- Purpose: holds the motor and belt drive at one end of a robot vacuum's brush roller.
- Datum: roller axis and the roller housing's end face; x rearward, y up, z outboard, mm.
- Motor at (33.5, 18.3): face at z 0, shaft outboard, boss 10, two M2.5 threads 16 apart.
- Belt gear at (25.3, 7): 22.7 across, on a 3 × 14 pin, z 2.35 to 13.85.
- Pulley at (0, 0): flange 24.8 across, z 6.9 to 13.85; shaft 10 in a 10 × 19 × 5 bearing from z 1.4. Fixed belt length, no tensioner.
- Housing: 2.2 screws come through at (−18.8, 18.5) and (42, 2.3).
- A cover closes the case at z 14.
- Room: walls at x −25.5 and 50.5, roof at y 35.4, floor at y −20.2. The module rocks 7° front-up about (43, 8.4).
- Belt pull: 17 N peak.
- Dust and hair; 300,000 a year.

Without a tensioner, the belt's tension depends on how well this case keeps its centres. I mould it in glass-filled PA6 as one open tray, 14 mm deep, with a 2.2 floor and 1.8 walls, so that motor, pin and bearing are all located by one piece.

The rocking motion shapes the outline. A square upper front corner would rise to about y 40 and hit the roof at 35.4. The top therefore slopes from y 32.3 down to 22.8 at the front. The underside lies 4.6 mm above the floor.

The bearing sits in a 22.6 boss that ends 0.5 below the pulley's flange. Its 18.91 seat is a press fit, with a tapered mouth to start it straight. It stands 0.8 deep in the floor, whose remaining 1.4 mm is the shoulder.

The pin's seat is 1.3 deep, so the cover must hold its far end. Two blind bosses take the housing's screws from outside, and three more at the rim take the cover's. The motor is screwed through the floor.

The model, in build123d:

```python
"""Roller gearcase. The origin lies on the floor, 37 behind the roller's axis, which is at (-37, 20.2) here; directions and z are the brief's."""

import math
from build123d import *

def slope(angle):
    return math.tan(math.radians(angle))


def polar(r, angle, at=(0, 0)):
    x, y = tuple(at)[:2]
    return (x + r * math.cos(math.radians(angle)), y + r * math.sin(math.radians(angle)))


def heading(a, b):
    (ax, ay), (bx, by) = tuple(a)[:2], tuple(b)[:2]
    return math.degrees(math.atan2(by - ay, bx - ax))


def meet(a, ra, b, rb):
    """The point ra from a and rb from b, on the left of the line from a to b."""
    d = math.dist(a, b)
    return polar(ra, heading(a, b) + math.degrees(math.acos((ra * ra + d * d - rb * rb) / (2 * ra * d))), a)


SIDES = (1, -1)
THIN = 1.8
DRAFT = 1
DEEP_DRAFT = 0.6
TIGHT = 0.09
SMALL_BOSS = 5
SMALL_PILOT = 1.75
PINION_TEETH, FIRST_TEETH, SECOND_TEETH, OUTPUT_TEETH, CAM_TEETH = 12, 44, 48, 48, 50
FINE, MEDIUM, COARSE = 0.5, 0.6, 0.8
FIRST_CD, SECOND_CD, OUTPUT_CD, CAM_CD = (m * (PINION_TEETH + z) / 2 for m, z in ((FINE, FIRST_TEETH), (MEDIUM, SECOND_TEETH), (COARSE, OUTPUT_TEETH), (COARSE, CAM_TEETH)))
CASE_WALL = 2.2
PIN_SEAT = 2.97
PIN_FOOT = 0.9
MOTOR_PITCH = 17
BIG_BOSS = 10
BIG_PITCH = 16
BIG_SCREW = 2.5
ROLLER = (-37, 20.2)
GEARCASE = [(-60, 7.5, 4), (-38, 4.5, 30), (11, 8, 3), (11, 52.5, 13), (-18, 52.5, 10), (-60, 43, 4)]
GEARCASE_DEPTH = 14
ROLLER_MOTOR = (-3.5, 38.5)
ROLLER_C = meet(ROLLER_MOTOR, FIRST_CD, ROLLER, 26.2)
HOUSING_SCREWS, GEARCASE_SCREWS = [(-55.8, 38.7), (5, 22.5)], [(-56.3, 10.8), (7.5, 11.3), (-31, 46)]
CUT = Mode.SUBTRACT


def outline(*corners):
    """A closed outline through (x, y) or (x, y, corner radius)."""
    if sum(a[0] * b[1] - a[1] * b[0] for a, b in zip(corners, corners[1:] + corners[:1])) < 0:
        corners = corners[::-1]
    with BuildSketch() as s:
        Polygon(*[c[:2] for c in corners], align=None)
        for c in corners:
            if len(c) > 2 and c[2] > 0:
                fillet(s.vertices().sort_by_distance((c[0], c[1], 0))[0], c[2])
    return s.sketch


def grown(sketch, by):
    with BuildSketch() as s:
        add(Face(sketch.face().outer_wire().offset_2d(by)) if by else sketch)
    return s.sketch


def drawn(sketch, z0, z1, draft=DRAFT, on=Plane.XY):
    """The sketch at height z0 of a plane, drawn to z1 and narrowing by the draft."""
    faces = [f if f.normal_at().Z > 0 else -f for f in sketch.faces()]
    solids = [Solid.extrude(f, (0, 0, abs(z1 - z0))) for f in faces]
    if draft:
        solids = [s.draft([f for f in s.faces() if abs(f.normal_at().Z) < 0.5], Plane.XY, draft) for s in solids]
    return [(s if z1 > z0 else s.mirror(Plane.XY)).moved(on.offset(z0).location) for s in solids]


def pad(sketch, z0, z1, draft=DRAFT, on=Plane.XY, mode=Mode.ADD):
    add([s for one in (sketch if isinstance(sketch, list) else [sketch]) for s in drawn(one, z0, z1, draft, on)], mode=mode)


def pocket(sketch, z0, z1, draft=DRAFT, on=Plane.XY):
    pad(sketch, z0, z1, draft, on, CUT)


def pins(places, d, z0, z1, draft=DRAFT, on=Plane.XY):
    """Round pins, d across at z0, narrowing toward z1."""
    high, way = abs(z1 - z0), on.z_dir * math.copysign(1, z1 - z0)
    seats = [Plane(on.from_local_coords((p[0], p[1], z0)), x_dir=on.x_dir, z_dir=way) for p in places]
    return [Solid.make_cone(d / 2, d / 2 - high * slope(draft), high, s) if draft else Solid.make_cylinder(d / 2, high, s) for s in seats]


def boss(places, d, z0, z1, draft=DRAFT, on=Plane.XY):
    add(pins(places, d, z0, z1, draft, on))


def hole(places, d, z0, z1, draft=0, on=Plane.XY):
    add(pins(places, d, z0, z1, draft, on), mode=CUT)


def pilot_holes(places, d, z0, z1):
    """Straight where the screw cuts its thread, drafted beyond."""
    grip = z0 + math.copysign(2.4 * d, z1 - z0)
    hole(places, d, z0, grip)
    hole(places, d, grip, z1, DRAFT)


def motor_screws(motor, gear, pitch=MOTOR_PITCH):
    return [polar(pitch / 2, heading(motor, gear) + s * 90, motor) for s in SIDES]


ROLLER_BEARING, ROLLER_BEARING_Z = (10, 19, 5), 1.4

with BuildPart() as p:
    pad(outline(*GEARCASE), GEARCASE_DEPTH, 0, DEEP_DRAFT)
    pocket(grown(outline(*GEARCASE), -THIN), GEARCASE_DEPTH, CASE_WALL, DEEP_DRAFT)
    boss(GEARCASE_SCREWS, SMALL_BOSS + 0.4, CASE_WALL, GEARCASE_DEPTH)
    pilot_holes(GEARCASE_SCREWS, SMALL_PILOT, GEARCASE_DEPTH, CASE_WALL)
    boss(HOUSING_SCREWS, SMALL_BOSS + 0.1, CASE_WALL, 9.2)
    pilot_holes(HOUSING_SCREWS, SMALL_PILOT, 0, 8)
    boss([ROLLER], ROLLER_BEARING[1] + 3.6, CASE_WALL, ROLLER_BEARING_Z + 5)
    hole([ROLLER], ROLLER_BEARING[1] - TIGHT, ROLLER_BEARING_Z + 5, ROLLER_BEARING_Z)
    hole([ROLLER], ROLLER_BEARING[1] + 0.7, ROLLER_BEARING_Z + 5, ROLLER_BEARING_Z + 3.6, 15)  # leads the bearing in
    hole([ROLLER], 15.5, 0, CASE_WALL)
    hole([ROLLER_MOTOR], BIG_BOSS + 0.1, 0, CASE_WALL)
    hole(motor_screws(ROLLER_MOTOR, ROLLER_C, BIG_PITCH), BIG_SCREW + 0.2, 0, CASE_WALL)
    hole([ROLLER_C], PIN_SEAT, CASE_WALL, PIN_FOOT)

result = p.part
```
